- Outer half of a folding arm joint on a drone's right side.
- Datum: centre of the joint's face; z outward along the arm, x toward the fold.
- Arm: 32 mm carbon tube, to be fixed in this part.
- Pin: 5 mm, through (23, 0, -23), lying across the arm but tilted 9° toward z. It runs in two pressed bushes, 7 mm outside, with 1 mm flanges. The fork's slot is 14.2 mm wide.
- The fork's face is a ring 37 to 43 mm across.
- A lock sleeve clamps the joint. Its thread clears 43 mm; its lip, 38.6 mm in bore, pulls at z = 12 and ends at z = 26. Opened, it must stop after 18 mm of travel.
- Against loosening, a sprung ball in the sleeve, at z = 16 when locked, clicks over a knurl on this part from z = 14 to 19 in the last two turns. An O-ring in the lip, at z = 22 when locked, needs a smooth body from there outward.
- A 21 x 10.3 mm plug passes through at assembly.
- Loads: locked, 130 N at z = 427. Open, 1.8 kg about 400 mm from the pin, which stands nearly upright (16° off), so that the weight acts along it.
- Wet use; 200 a year.

Locked, the face takes 130 N × 427 mm = 55 N·m. Open, the whole arm hangs on a slim tongue. That tongue decides the material, 7075-T6. The part is turned first, and the tongue is then milled at the pin's 9°.

A flange 43 mm across and 12 mm long sits between the fork's face and the sleeve's lip. Behind it the body is 38.5 mm, which slides in the lip with 0.1 mm of play. The tube is bonded 49 mm deep in a 32.2 mm bore, against a 3 mm floor whose 27 mm hole lets the plug through.

The tongue is 12 mm thick and fills the slot with its bush flanges. Near the face it stays within the 43 mm circle, so the sleeve passes over it. That leaves a neck about 7 mm deep: 7.1 N·m / 168 mm³ = 42 MPa with the arm hanging. 6061-T6, which yields at about 275 MPa, would carry that too; 7075-T6, at about 500 MPa, leaves more for pulls and knocks on the open arm.

Two cross screws at z = 47 secure the tube, and their heads stop the sleeve.

A straight knurl of 1 mm pitch runs from z = 14 to 19. On a smooth body the sleeve's ball would have nothing to click over, and vibration could unscrew the joint in flight. The grooves are 0.4 mm deep and leave lands 0.2 mm wide at the body's own 38.5 mm, so that no crest catches in the lip; from z = 19 outward the body is smooth for the O-ring. The knurl is rolled before the part is bored, on a band turned to about 38.2 mm, and the body's last cut then trims the crests.

The part in CadQuery (millimetres):

```python
"""Hinge socket."""

import math
import cadquery as cq

PIN_SKEW = 9  # the pin leans along the arm: on this right-hand part its +y end lies farther out
PIN_X = 23
PIN_Z = -23
FLANGE_D, FLANGE_L = 43, 12  # the sleeve's lip draws this flange onto the fork's face
TONGUE_W, TONGUE_X, EYE_R, TONGUE_BLANK, TONGUE_RELIEF = 12, 14.5, 6, 60, 8
BUSH_D = 7
SOCKET_L = 52
SOCKET_D = 38.5
KNURL_Z, KNURL_GROOVES, KNURL_DEPTH = (14, 19), 121, 0.4  # 1 mm pitch; the sleeve's ball clicks over it in the last two turns
CROSS_Z = 47
CROSS_ANGLE = 45
SOCKET_BORE, SOCKET_FLOOR = 27, 3
TUBE_D = 32
BOND = 0.2


def round_piece(profile):
    """A round piece from the (diameter, z) points of its section."""
    return cq.Workplane("XZ").polyline([(d / 2, z) for d, z in profile]).close().revolve(360, (0, 0), (0, 1))


def polar(r, angle):
    return (r * math.cos(math.radians(angle)), r * math.sin(math.radians(angle)))


def on_pin(part):
    """Place a part whose y runs along the hinge's pin."""
    return part.rotate((0, 0, 0), (1, 0, 0), PIN_SKEW).translate((PIN_X, 0, PIN_Z))


SOCKET_OUTSIDE = [(FLANGE_D, 0), (FLANGE_D, FLANGE_L - 0.3), (FLANGE_D - 0.6, FLANGE_L), (SOCKET_D, FLANGE_L), (SOCKET_D, SOCKET_L - 0.8), (SOCKET_D - 1.6, SOCKET_L)]
SOCKET_INSIDE = [(TUBE_D + BOND + 1, SOCKET_L), (TUBE_D + BOND, SOCKET_L - 0.5), (TUBE_D + BOND, SOCKET_FLOOR), (SOCKET_BORE, SOCKET_FLOOR), (SOCKET_BORE, 0)]
TONGUE_STEP = PIN_Z + EYE_R + 1
TONGUE_CONE = [(TONGUE_BLANK - 10, TONGUE_STEP), (TONGUE_BLANK, TONGUE_STEP - 5)]


def tongue_blank():
    """The tongue along its pin: it passes under the sleeve and turns out to the eye."""
    outline = [(TONGUE_X - PIN_X, 2 - PIN_Z), (TONGUE_X - PIN_X, 2), polar(EYE_R, 225), (EYE_R, 0), (EYE_R, 2 - PIN_Z)]
    eye = cq.Workplane("XZ").circle(EYE_R).extrude(TONGUE_W / 2, both=True)
    return cq.Workplane("XZ").polyline(outline).close().extrude(TONGUE_W / 2, both=True).union(eye)


def tongue_root():
    """How far from the pin the overhanging flank meets the joint's face."""
    along, across = polar(1, PIN_SKEW)
    return (-PIN_Z - across * TONGUE_W / 2) / along


# the tongue, turned down outside the flange and cut off at the joint's face
surround = round_piece([(0, 0), (FLANGE_D, 0), (FLANGE_D, TONGUE_STEP), *TONGUE_CONE, (TONGUE_BLANK + 10, TONGUE_CONE[1][1]), (TONGUE_BLANK + 10, 5), (0, 5)])
tongue = on_pin(tongue_blank()).cut(surround)

socket = round_piece(SOCKET_OUTSIDE + SOCKET_INSIDE).union(tongue)

# the cutter's run-out under the overhanging flank
relief = (
    cq.Workplane("XY")
    .box(2 * PIN_X, TONGUE_RELIEF, TONGUE_RELIEF)
    .translate((0, (TONGUE_W + TONGUE_RELIEF) / 2, tongue_root() - TONGUE_RELIEF / 2))
)
socket = socket.cut(on_pin(relief))

bush_bore = cq.Workplane("XZ").circle(BUSH_D / 2).extrude(TONGUE_W / 2, both=True)
socket = socket.cut(on_pin(bush_bore))

cross_bore = (
    cq.Workplane("YZ", origin=(0, 0, CROSS_Z))
    .circle(3 / 2)
    .extrude(SOCKET_D / 2, both=True)
    .rotate((0, 0, 0), (0, 0, 1), CROSS_ANGLE)
)
socket = socket.cut(cross_bore)

# 90 degree grooves, whose lands stay at the body's diameter
groove = (
    cq.Workplane("XY", origin=(0, 0, KNURL_Z[0]))
    .polyline([(-KNURL_DEPTH, 0), (0.05, -KNURL_DEPTH - 0.05), (0.05, KNURL_DEPTH + 0.05)])
    .close()
    .extrude(KNURL_Z[1] - KNURL_Z[0])
    .val()
)
knurl = (
    cq.Workplane("XY")
    .polarArray(SOCKET_D / 2, 0, 360, KNURL_GROOVES)
    .eachpoint(lambda loc: groove.moved(loc))
)

result = socket.cut(knurl)
```
